Research users of a small linear stage want a blank that they can bolt to the carriage and turn into their own fixture. The carriage's top is 50 mm along the travel and 80 mm across, with four M5 threads 10 and 40 mm from its motor-side edge and 30 mm either side of the middle. The blank should also take a 12 mm wide clamp strip with two M4 screws 60 mm apart, keep samples isolated from the frame, leave its top free for objects of up to 30 kg, and be easy to drill in a laboratory workshop; one goes with each of the 50 stages built in a year.

Users will drill and cut this piece, and samples on it must be insulated. Phenolic laminate suits both. It is milled to 50 x 80 x 10 mm, the outline of the carriage's top, so nothing overhangs.

The four M5 holes have counterbores 5.5 mm deep. The 5 mm heads end 0.5 mm below the surface, and a flat object rests on the laminate alone. Under the heads 4.5 mm remains.

Two M4 threads go right through at mid-length, 60 mm apart. A 12 mm strip there stays 4.5 mm clear of the counterbores, so it can be fitted or removed with the plate in place. The threads open onto the aluminium carriage: a screw that enters more than 10 mm touches it, joins the clamp to the frame and lifts the plate. Screws should enter 8 mm at most, which keeps their ends 2 mm clear.

The threads are cut straight into the laminate, without inserts. That is enough for occasional use; a fixture that is clamped daily should get inserts.

The model, in CadQuery:

```python
"""Spare plate."""

import cadquery as cq

CLEARANCE = {2.5: 2.9, 3: 3.4, 4: 4.5, 5: 5.5, 6: 6.6}
COUNTERBORE = {2.5: 5, 3: 6, 4: 7.5, 5: 9}
WIDTH = 80
M5_HEAD_DEPTH = 5.5
BLOCK_L = 50
SHEET = 10  # thickness of the phenolic sheet
SCREW_ROWS = (-30, 30)
TABLE_HOLES = [(x, y) for x in (10, 40) for y in SCREW_ROWS]


def on_top(body, points, z):
    """Hole mouths at the points, on a face that looks up."""
    return body.workplane(origin=(0, 0, z)).pushPoints(points)


plate = cq.Workplane("XY").box(BLOCK_L, WIDTH, SHEET, centered=(False, True, False))
plate = on_top(plate.faces(">Z"), TABLE_HOLES, SHEET).cboreHole(
    CLEARANCE[5], COUNTERBORE[5], M5_HEAD_DEPTH
)
plate = on_top(plate.faces(">Z"), [(BLOCK_L / 2, y) for y in SCREW_ROWS], SHEET).hole(4)

result = plate
```
